- Job: in a small wheeled robot, tie the rear wall of an aluminium tub to its side wall. The two walls meet at an open corner, and the tail with its caster hangs on the rear wall.
- Datum: the inside corner line; heights from the tub's floor. Both walls are 2.5 mm thick, at 90 degrees, and 81.5 mm high.
- Two M4 screws for the tail pass through the rear wall 22 mm from the side wall, at heights of 43.5 and 69.5 mm.
- A cable grommet begins 37 mm from the side wall. The side wall is free for 60 mm.
- Load: a bump under the caster puts up to 6.4 N m into each corner, trying to pull the tail's lower edge off the wall.
- Indoors, dry. Left and right corners are mirror images. 120 a year.

The rear wall alone would flex under the caster, because its upright edge is free. An angle in the corner passes the load straight into the side wall.

It is laser-cut from 2.5 mm 5052, like the walls, so that it welds to them evenly, and has one bend. It is 74 mm high, nearly the full wall. The rear leg is 30 mm, which leaves 8 mm beyond the screw centres and stays 7 mm clear of the grommet. The side leg is 36 mm.

The moment turns the tail about a line near the wall's top, about 33 mm above the lower screw. That screw sees at most 6,400 / 33 = 194 N, little for an M4.

Three 4.5 mm holes sit 26 mm apart, symmetrical about mid-height. Two take the screws and the lowest takes a plug weld. Turned end for end, the same piece fits the other corner, so there is one drawing and no left or right to mix up.

CAD program (OpenSCAD, mm):

```openscad
/*
Corner angle. Welded into a rear corner of the tub and screwed to an ear of the tail, it passes the caster's load on to the side wall.

Drawn lying on its rear leg: x runs along the corner line from mid-height, which is 43.5 above the tub's floor.
The rear wall's inside is at z = 0, the side wall's at y = 0.
*/

$fn = 96;
eps = 0.1;

HALF_WIDTH = 165;
THICK = 2.5;
WALL_X = HALF_WIDTH - THICK;  // inside of the tub's side walls
EAR_X = [130, 151];
TAIL_SCREW_PITCH = 26;
CORNER_LEGS = [30, 36];  // the angles in the tub's rear corners: along the rear and the side wall
CORNER_HEIGHT = 74;
CLEAR = 4.5;  // hole for an M4 screw

bend = 2 * THICK;  // outer radius
half = CORNER_HEIGHT / 2;
rear = CORNER_LEGS[0];
side = CORNER_LEGS[1];

// Points of a quarter circle about a centre, between two angles
function arc(centre, radius, from, to) =
    [for (i = [0 : $fn / 4])
        let (a = from + (to - from) * i / ($fn / 4))
        centre + radius * [cos(a), sin(a)]];

// The bent sheet seen along the corner line
module section() {
    polygon(concat(
        [[-rear, 0]],
        arc([-bend, bend], bend, -90, 0),
        [[0, side], [-THICK, side]],
        arc([-bend, bend], bend - THICK, 0, -90),
        [[-rear, THICK]]
    ));
}

// What a rounded corner leaves of a square one, seen from the centre of the arc
module corner_waste(radius) {
    over = radius + eps;
    polygon(concat(
        [[over, 0], [over, over], [0, over]],
        arc([0, 0], radius, 90, 0)
    ));
}

// Cuts the outer corners of a flange that runs along y
module round_corners(length, radius = 2) {
    translate([0, 0, -eps])
        linear_extrude(THICK + 2 * eps) {
            translate([half - radius, length - radius])
                corner_waste(radius);
            translate([radius - half, length - radius])
                rotate(90)
                    corner_waste(radius);
        }
}

difference() {
    rotate([90, 0, 90])
        translate([0, 0, -half])
            linear_extrude(CORNER_HEIGHT)
                section();

    // Rear leg
    rotate([0, 0, 180])
        round_corners(rear);

    // Side leg
    rotate([90, 0, 0])
        round_corners(side);

    // Two holes take the screws, and the lowest a plug weld, so that one piece serves both sides
    for (k = [-1, 0, 1])
        translate([k * TAIL_SCREW_PITCH, (EAR_X[0] + EAR_X[1]) / 2 - WALL_X, -eps])
            cylinder(h = THICK + 2 * eps, d = CLEAR);
}
```
